- Part of a hinge about which a rescue vehicle's bed frame tips by 20°. Two ears straddle each of two hinges and hang from the frame's front bar.
- From the pivot axis:
  - the bar's underside is 35 mm above, and reaches from 15 mm ahead to 35 mm behind, with the last 4 mm at each edge rounded upward;
  - the hull's deck is 30 mm below.
- The ear's inner face stands 23 mm from the hinge's middle and is clamped against a shimmed steel sleeve by an M10 bolt.
- The bar is a steel box section with a 2.5 mm wall.
- Load: 8 kN a hinge in any direction square to the axis, shared by its two ears.
- Outdoors, muddy. 80 a year.

Each ear takes 4 kN over a drop of 35 mm. A flat plate does that, laser-cut from 10 mm S235 and welded to the bar, with the hole drilled to 10.5 mm for the M10 bolt.

The top uses the bar's full 50 mm, for the longest weld. Only the flat 42 mm between the bar's rounded edges is counted on: 4 kN × 35 mm on a 42 × 10 mm section gives 48 MPa. A slanting load, which also pulls on the weld 10 mm off its middle, brings this to 53 MPa, of the steel's 235 MPa. At the pivot the plate has narrowed to 36 mm. Beside the hole 255 mm² is left, or 16 MPa. The lower corners are rounded with 12 mm, and no point below the axis is more than 21 mm from it, so the ear swings clear of the deck 30 mm below. The thickness also keeps the ear flat when the bolt clamps it on the sleeve. It is painted after welding.

CAD program (CadQuery, mm):

```python
"""Pivot ear. x runs along the pivot axis from the middle of the plate, y to the rear from the hull's nose, z up from the ground; the pivot axis is at y 25, z 400."""

import cadquery as cq

PIVOT = (25, 400)
EAR_T = 10
BAR_Y = (10, 60)
BAR_Z = (435, 455)

y, z = PIVOT
ear = (
    cq.Workplane("YZ")
    .workplane(offset=-EAR_T / 2)
    .polyline([(BAR_Y[0], BAR_Z[0]), (BAR_Y[1], BAR_Z[0]), (y + 15, z - 15), (y - 15, z - 15)])
    .close()
    .moveTo(y, z)
    .circle(10.5 / 2)
    .extrude(EAR_T)
    .edges("|X")
    .edges("<Z")
    .fillet(12)
)

result = ear
```
